Both closing springs of a breaker mechanism hang their lower ends on this one rod, which crosses the frame and sticks out on each side. Distances are from the module's middle.
- Frame: two plates with 20 mm bores, their outer faces 35 mm left and right. The plates are rolled, so their thickness varies. The rod is pushed in from the right once they are joined.
- Hangers: 5 mm thick, centred 114 mm left and 109 mm right. Each has a bronze bush with an 11.97 mm bore and a 1.5 mm flange on its outer side, and must be removable.
- Load: each spring pulls square to the rod, both the same way, with 231 to 1,207 N, 20,000 times. The hangers rock by 8.5° either way.
- Room: 150 mm to each side; the mounting face is 16 mm behind the rod's axis.
- Output: 1,500 a year, for indoor use.

Bending sets the size, because the springs pull far outside the plates. The rod is 42CrMo4 with 750 MPa at yield, turned at both ends, ground centreless and zinc plated.

- The middle is 19.95 mm across, a sliding fit in the plates. The weakest place is the left circlip groove, 19 mm across: 1,207 N × 79 mm = 95 N m, or 142 MPa. A 12 mm rod would see about 640 MPa in its groove, too near yield for 20,000 pulls.
- The rod enters endwise, so it can't have two collars; circlips locate it. The right groove leaves room for shims, which take up the plates' tolerance.
- Journals of 11.92 mm give the bushes 0.05 mm to run. They are 6.9 mm long, for 0.4 mm of side play.
- M8 threads outside the journals hold the hangers on.
- The right end is 5 mm shorter, as that spring sits closer in.

CAD program (OpenSCAD, mm):

```openscad
// Anchor rod.

$fn = 96;

RUN = 0.05;
TIGHT = 0.03;
END_PLAY = 0.2;
PITCH = 1.25;  // ISO 261, coarse, M8
FINE_EDGE = 0.3;
SHIM = 1;  // where circlips enclose rolled plates, a pack of 0 to 2 mm of DIN 988 rings is chosen on assembly, for 0.1 to 0.3 of end play
SHIM_ROOM = SHIM + END_PLAY / 2;
PLATE = 5;
INNER = 30;
OUTER = INNER + PLATE;
SHAFT = 12;
SPRING_X = 114;
HANGER = 5;
HANGER_FLANGE = 1.5;
HANGER_PIN = SHAFT - TIGHT - RUN;  // a bush closes by its interference
JOURNAL_X = [SPRING_X - HANGER / 2 - END_PLAY, SPRING_X + HANGER / 2 + HANGER_FLANGE + END_PLAY];
STUD_END = 133;
ANCHOR_D = 20;
ANCHOR_CLIPS = [OUTER, OUTER + SHIM_ROOM];  // left, right
SET_IN = [0, 5];  // the right spring sits closer to the frame
STUD_D = 8;
CIRCLIP_GROOVE = 19;  // DIN 471, for a 20 mm shaft
CIRCLIP_THICKNESS = 1.2;
eps = 0.01;

// inner end of the journal, its shoulder and the tip of the stud
left = [for (x = [JOURNAL_X[0], JOURNAL_X[1], STUD_END]) -(x - SET_IN[0])];
right = [for (x = [JOURNAL_X[0], JOURNAL_X[1], STUD_END]) x - SET_IN[1]];

module spin(corners) {
    rotate_extrude() polygon(corners);
}

// The rod between the studs, with its ends and shoulders chamfered.
module body(edge = FINE_EDGE) {
    pin = HANGER_PIN / 2;
    r = (ANCHOR_D - RUN) / 2;
    spin([
        [0, left[1]],
        [pin - edge, left[1]],
        [pin, left[1] + edge],
        [pin, left[0]],
        [r - edge, left[0]],
        [r, left[0] + edge],
        [r, right[0] - edge],
        [r - edge, right[0]],
        [pin, right[0]],
        [pin, right[1] - edge],
        [pin - edge, right[1]],
        [0, right[1]]
    ]);
}

module groove(d, wide, start, way = 1) {
    end = start + way * wide;
    spin([[d / 2, start], [d / 2 + 4, start], [d / 2 + 4, end], [d / 2, end]]);
}

// A thread with its relief at a shoulder, and a chamfered tip.
module threaded_end(d, shoulder, end) {
    way = sign(end - shoulder);
    root = d / 2 - 0.8 * PITCH;
    start = shoulder + 2 * PITCH * way;
    spin([
        [0, shoulder - eps * way],
        [root, shoulder - eps * way],
        [root, start],
        [d / 2, start],
        [d / 2, end - 0.6 * PITCH * way],
        [d / 2 - 0.6 * PITCH, end],
        [0, end]
    ]);
}

module circlip_groove(face, way) {
    groove(CIRCLIP_GROOVE, CIRCLIP_THICKNESS + 0.1, face, way);
}

difference() {
    union() {
        body();
        threaded_end(STUD_D, left[1], left[2]);
        threaded_end(STUD_D, right[1], right[2]);
    }
    circlip_groove(-ANCHOR_CLIPS[0], -1);
    circlip_groove(ANCHOR_CLIPS[1], 1);
}
```
